Water pressure tries to push a quartz sleeve out of the top of a UV chamber. The part wanted here holds the sleeve in, yet lets the lamp inside it be changed without being undone itself. Heights are from the top face of the chamber's steel neck.

- Neck: external thread 36 x 1.5 mm, down to -15 mm; top face 24.6 to 33.6 mm across; a 50 mm shoulder at -18 mm.
- Sleeve: 23 mm outside, 20 mm bore, standing on a soft ring. Its rim lies at +12 mm and is flat between 20.6 and 21.4 mm diameter.
- Thrust: 4 bar on 23 mm, or 166 N.
- However hard the part is tightened, the glass bears only the water's thrust and the soft ring's push. Glass must not meet metal.
- The lamp and its plug, 18.5 mm across, pass through. The plug's 30 mm collar rests at +19 mm.
- A wall stands 35 mm from the axis; the part is turned by hand.
- It sees stray light of 185 and 254 nm.
- Quantity: 400 a year.

Two faces share the work. A step inside the nut seats on the steel neck and takes the tightening torque. The ceiling, 12 mm higher, holds the sleeve lightly on its soft ring, which takes up small errors in length.

I turn it from PVDF. It stands the lamp's light better than PP and is kinder to a glass rim than steel. The thrust presses on the rim with 166 N / 25 mm² = 6.6 MPa.

The hole in the ceiling is 19.5 mm: 0.5 mm clear of the lamp all round, but smaller than the sleeve's bore, so the whole rim is covered. The ceiling is 7 mm thick, which brings its top to the plug's collar. Below it, a 30 mm bore stays 3.5 mm off the glass.

The thread is 11 mm long, about seven turns, with a 3 mm relief above it. The nut ends 4 mm short of the shoulder, so the step always seats first. At 46 mm outside, it leaves 12 mm to the wall for fingers.

The part in OpenSCAD (millimetres):

```openscad
// Gland nut. z = 0 is its ceiling, at the sleeve's rim: 12 mm above the top face of the chamber's neck.

$fn = 96;

UV_THREAD = 36;
SLEEVE_PROUD = 12;
GLAND = [[45, -26], [46, -25.5], [46, 6], [44, 7]];
// its step seats on the chamber's neck, and its ceiling holds the sleeve's rim
GLAND_ROOM = [
    [37, -26], [UV_THREAD, -25.5], [UV_THREAD, -15], [37, -15],
    [37, -SLEEVE_PROUD], [30, -SLEEVE_PROUD], [30, 0]
];
GLAND_HOLE = 19.5;
eps = 0.01;

// A round body about z, from its [diameter, z] outline.
module turned(outline) {
    rotate_extrude()
        polygon(concat(
            [[0, outline[0][1]]],
            [for (p = outline) [p[0] / 2, p[1]]],
            [[0, outline[len(outline) - 1][1]]]
        ));
}

difference() {
    turned(GLAND);
    turned(concat([GLAND_ROOM[0] - [0, eps]], GLAND_ROOM));
    translate([0, 0, -eps])
        cylinder(d = GLAND_HOLE, h = GLAND[len(GLAND) - 1][1] + 2 * eps);
}
```
